The fixed uprights of a stacker's three-stage mast guide the next stage's rollers. Each upright is 1,740 long and stands on a pad. The rollers are 77.7 in diameter and 23 wide, and roll on the upright's front and rear tracks. A small side roller in each bears sideways. From the next stage's web, the tyre spans 3.7 to 26.7, and the side roller reaches 29.7; that web runs 30 from the face on which the side roller bears. At full lift, two rollers 660 apart press with about 8 kN each, one forward and one back, and bend the upright with 5.4 kN m. The lift chains, anchored 130 behind its middle, also pull each upright up with about 15 kN, which adds 2.0: it carries 7.4 kN m. A 40 x 20 bar will be welded along its back. Indoor dust; 400 uprights a year.

Rollers that push both ways and sideways want three faces round them, which is a channel. I saw it from S355 stock, 100 deep, with a 12 mm web and flanges 40 wide overall.

The tracks are milled to 78.0 apart, which gives the roller 0.3 play and leaves flanges 11 thick. This is done after the mast is welded, since welding bends a long rail by more than that.

Inside, the flange is 28 wide. The tyre lies 3.3 to 26.3 from the web, so its whole width bears, and the flange tips still pass the next stage by 2.

Even without the bar on its back, the section has a modulus of about 44,500 mm³: 7,400,000 / 44,500 = 166 MPa in bending. The chains' pull adds 15,000 / 1,816 = 8 MPa, and the 174 together is about half of S355's yield. It has no holes, so the same piece turns round for the other side.

The model, in CadQuery:

```python
"""B rail."""

import cadquery as cq

RAIL_FLANGE = 40
RAIL_WALL = 12
B_MAST_ROLLER = dict(tyre=77.7)
ROLLER_PLAY = 0.3
B_RAIL_D = 100
B_RAIL_L = 1740
B_MAST = dict(depth=B_RAIL_D, length=B_RAIL_L, roller=B_MAST_ROLLER)


def rail(depth, length, roller):
    """A channel, open toward +y, with its tracks milled to the next stage's rollers."""
    track = (roller["tyre"] + ROLLER_PLAY) / 2
    half = [(depth / 2, 0), (depth / 2, RAIL_FLANGE), (track, RAIL_FLANGE), (track, RAIL_WALL)]
    points = half + [(-x, y) for x, y in half[::-1]]
    return cq.Workplane("XY").polyline(points).close().extrude(length)


result = rail(**B_MAST)
```
